This is the pivot barrel of a rocker that carries two track rollers and swings 15° each way in mud and grit. From its middle, two 5 mm steel side plates are welded round it with their outer faces at 46 mm on each side, their holes being cut to suit; a bronze bush, 25 mm outside and 22 mm long, is pressed into each end, and its 34 mm flange bears on the end face. A load of up to 2 kN passes from the plates to the bushes, grease must reach both bushes through an M6 nipple, and ten barrels are made a year.

Plates and bushes sit at the same two ends, so the 2 kN goes almost straight from one to the other and hardly bends the barrel. Mild steel S235 is enough, and it welds easily.

The length is 92 mm, flush with the outer faces of the plates. The outside is 34.6 mm, so the end face backs the bush's 34 mm flange, all but the last 0.3 mm at the chamfer. With a 25 mm bore that leaves a wall of 4.8 mm, nearly five turns of thread for the M6 nipple.

The nipple's hole is at mid-length. The bushes leave a 48 mm chamber between them, and grease pumped into it pushes outward past both bearings and carries the dirt with it.

I turn the barrel first, but ream the bushes' seats and tap the hole only after the plates are welded on, because the welds pull the bore out of round.

CAD program (FreeCAD, mm):

```python
"""Rocker tube. Grease enters between the bushes and drives the dirt out past them.

It is drawn along z from one end, so its middle lies at z = 46.
"""

import math

import FreeCAD as App
import Part
from FreeCAD import Vector

FORK_HALF = 41
CHEEK_T = 5
ROCKER_TUBE_D = 35
ROCKER_BORE = 25
X = Vector(1, 0, 0)


def chamfered(profile):
    """The points (r, z) of a turned profile; a third number is the chamfer at that corner."""
    points = []
    for k, (r, z, *size) in enumerate(profile):
        for near in (profile[k - 1], profile[(k + 1) % len(profile)])[:1 + len(size)]:
            share = size[0] / math.dist((r, z), near[:2]) if size else 0
            points.append((r + (near[0] - r) * share, z + (near[1] - z) * share))
    return points


def turned(profile):
    points = [Vector(r, 0, z) for r, z in chamfered(profile)]
    face = Part.Face(Part.makePolygon(points + points[:1]))
    return face.revolve(Vector(0, 0, 0), Vector(0, 0, 1), 360)


def sleeve(bore, outside, length, edge=0.4):
    return [(bore / 2, 0, edge), (outside / 2, 0, edge), (outside / 2, length, edge), (bore / 2, length, edge)]


ROCKER_TUBE = sleeve(ROCKER_BORE, ROCKER_TUBE_D - 0.4, 2 * (FORK_HALF + CHEEK_T), 0.6)

tube = turned(ROCKER_TUBE)
hole = Part.makeCylinder(3, 8, Vector(ROCKER_TUBE_D / 2, 0, FORK_HALF + CHEEK_T), -X)  # M6
tube = tube.cut(hole)

result = tube
Part.show(result)
```
